Design the longitudinal member for each side of a rail shuttle's chassis. From the floor under the car's middle, axles run 552.5 mm fore and aft at a height of 200 mm, in flange bearings with four M14 bolts on a 102 mm square, seated 329.8 mm from the centreline. The front axle needs 10 mm of adjustment outward and 4 mm inward, and each axle is passed through with a 94 mm sprocket on it. Two M24 deck studs stand at 230 mm fore and aft, 402 mm from the centreline, on a seat 363 mm high, and under it a pad of 6.35 mm S355, 120 mm long and 130 mm wide, is welded at each stud; at worst one pushes down with 14 kN while the other lifts with 7 kN. End plates close the member 695 mm from the middle, and a side cover's inner face lies at 497 mm. It is used indoors; eighty a year are needed, two facing each other in every car.

One piece should serve as both left and right member, so everything that matters is repeated at both ends. I laser-cut it from 4.76 mm S355 and fold it into a web 255 mm high, a top 172 mm wide and an outer lip 35 mm deep. The outer side stays open, which leaves the bearings within reach behind the cover.

The web takes the bearings. A 100 mm hole passes the sprocket, and the bolt holes are slots with 14 mm of travel for the adjustable axle. The rear end has the same slots, so its bearing needs a plate to fix it.

With one stud pushing and the other lifting, the axle's reaction is 7.9 kN, 322 mm from the stud. That makes 2.54 kN·m on about 80,000 mm³, or 32 MPa. The harder spot is the top around each stud, 72 mm outside the web. The bare sheet would yield there; with the welded pad it is 11.1 mm thick. At best the web and the lip, 167 mm apart, share the 14 kN. That makes 0.58 kN·m on 1,930 mm³, the pad's length less the hole, or 300 MPa. S355 yields at 355 MPa, which leaves little reserve, and a load test must prove it.

The part in CadQuery (millimetres):

```python
"""Side member."""

import cadquery as cq

T3, T5, T8 = 3.04, 4.76, 7.94
S355_BEND_R = 7  # in T5
CLEAR = {8: 9, 14: 15.5, 24: 26}  # ISO 273 holes
WELD_NUT_HOLE = 12.5  # DIN 929 M10
RAIL_TOP = 90
END_X = 703
SIDE_Y = 500
TOP_Z = 363
WEB_Y, WEB_BOTTOM = 325, 108
WEB_OUT, LIP_Y, INNER_X = WEB_Y + T5, SIDE_Y - T3, END_X - T8
LIP_BOTTOM, LIP_END = 328, 687
TOP_HOLES = ((484, 462, 11), (484, 378, 11), (525, 392, 45), (53, 378, 11))  # x, y, diameter, at both ends
TOP_SLOT_Y, TOP_SLOT = 387, (62, 45)
WEB_SLOT_Z, WEB_SLOT = 325, (110, 26)
TOP_TAB_X = 670  # from here a side member's top runs on flat to the end beam
CHEEK_BOLTS = ((82, 68), (145, 134))
PANEL_BOLT_XS, PANEL_BOLT_Z = [270 * k - 675 for k in range(6)], 342
CHAIN_PITCH = 12.7
AXLE_RUN = 87
TAKE_UP_BACK, TAKE_UP_OUT = 4, 10  # the front axle's way on its jack screws: over one pitch in all, so a worn chain is shortened by two links and taken up anew
TAKE_UP, SLOT_X = TAKE_UP_BACK + TAKE_UP_OUT, (TAKE_UP_OUT - TAKE_UP_BACK) / 2
AXLE_X = AXLE_RUN * CHAIN_PITCH / 2
WHEEL_D = 220
AXLE_Z = RAIL_TOP + WHEEL_D / 2
UCF_BOLTS = 102  # UCF208
AXLE_GUARD_SCREW_XS, AXLE_GUARD_SCREW_Z = (180, 360), 80  # from the car's middle and the axles
AXLE_HOLE_D = 100
BEARER_Y = 402
STUD_X = 230
GROMMET_HOLE = 32
WAY_X = 650
WAY_Z = 325
BOX_Z = 235
HUB_BOX_XS, HUB_BOX_Z = (95, 195), BOX_Z + 68
BOTH = (-1, 1)


def block(xs, ys, zs):
    return (
        cq.Workplane("XY")
        .box(abs(xs[1] - xs[0]), abs(ys[1] - ys[0]), abs(zs[1] - zs[0]))
        .translate((sum(xs) / 2, sum(ys) / 2, sum(zs) / 2))
    )


def square(side):
    return [(a * side / 2, b * side / 2) for a in BOTH for b in BOTH]


AXLE_GUARD_SCREWS = [(a * x, AXLE_Z + b * AXLE_GUARD_SCREW_Z) for b in BOTH for a in BOTH for x in AXLE_GUARD_SCREW_XS]

top, bend = (TOP_Z - T5, TOP_Z), S355_BEND_R + T5

# the folded sheet: lip, top and web
member = (
    cq.Workplane("YZ")
    .moveTo(LIP_Y, LIP_BOTTOM)
    .lineTo(LIP_Y, TOP_Z - bend)
    .tangentArcPoint((LIP_Y - bend, TOP_Z), relative=False)
    .lineTo(WEB_Y + bend, TOP_Z)
    .tangentArcPoint((WEB_Y, TOP_Z - bend), relative=False)
    .lineTo(WEB_Y, WEB_BOTTOM)
    .lineTo(WEB_OUT, WEB_BOTTOM)
    .lineTo(WEB_OUT, TOP_Z - bend)
    .tangentArcPoint((WEB_Y + bend, TOP_Z - T5), relative=False)
    .lineTo(LIP_Y - bend, TOP_Z - T5)
    .tangentArcPoint((LIP_Y - T5, TOP_Z - bend), relative=False)
    .lineTo(LIP_Y - T5, LIP_BOTTOM)
    .close()
    .extrude(INNER_X, both=True)
)

for s in BOTH:
    member = (
        member
        .cut(block((s * LIP_END, s * END_X), (LIP_Y - bend, SIDE_Y), (LIP_BOTTOM, TOP_Z)))  # room for the panel's return
        .cut(block((s * (TOP_TAB_X - T5), s * END_X), (WEB_Y, WEB_Y + bend), (TOP_Z - bend - T5, TOP_Z)))  # the tab's relief
        .union(block((s * TOP_TAB_X, s * INNER_X), (WEB_Y, WEB_Y + bend), top))
    )

# top
member = member.copyWorkplane(cq.Workplane("XY", origin=(0, 0, TOP_Z)))
for x, y, d in (*TOP_HOLES, (STUD_X, BEARER_Y, CLEAR[24])):
    member = member.pushPoints([(s * x, y) for s in BOTH]).circle(d / 2).cutBlind(-T5)
member = member.pushPoints([(0, TOP_SLOT_Y)]).slot2D(*TOP_SLOT).cutBlind(-T5)

# web
member = (
    member.copyWorkplane(cq.Workplane("XZ", origin=(0, WEB_Y, 0)))
    .pushPoints([(s * AXLE_X, AXLE_Z) for s in BOTH])
    .circle(AXLE_HOLE_D / 2)
    .cutBlind(-T5)
    .pushPoints([(s * (AXLE_X + SLOT_X) + x, AXLE_Z + z) for s in BOTH for x, z in square(UCF_BOLTS)])
    .slot2D(TAKE_UP + CLEAR[14], CLEAR[14])
    .cutBlind(-T5)
    .pushPoints([(s * (AXLE_X - x), AXLE_Z + z) for s in BOTH for x, z in CHEEK_BOLTS])
    .circle(CLEAR[8] / 2)
    .cutBlind(-T5)
    .pushPoints([(s * WAY_X, WAY_Z) for s in BOTH])
    .circle(GROMMET_HOLE / 2)
    .cutBlind(-T5)
    .pushPoints([(-x, HUB_BOX_Z) for x in HUB_BOX_XS])
    .circle(4 / 2)
    .cutBlind(-T5)
    .pushPoints(AXLE_GUARD_SCREWS)
    .circle(6 / 2)
    .cutBlind(-T5)
    .pushPoints([(0, WEB_SLOT_Z)])
    .slot2D(*WEB_SLOT)
    .cutBlind(-T5)
)

# lip
member = (
    member.copyWorkplane(cq.Workplane("XZ", origin=(0, LIP_Y, 0)))
    .pushPoints([(x, PANEL_BOLT_Z) for x in PANEL_BOLT_XS])
    .circle(WELD_NUT_HOLE / 2)
    .cutBlind(T5)
)

result = member
```
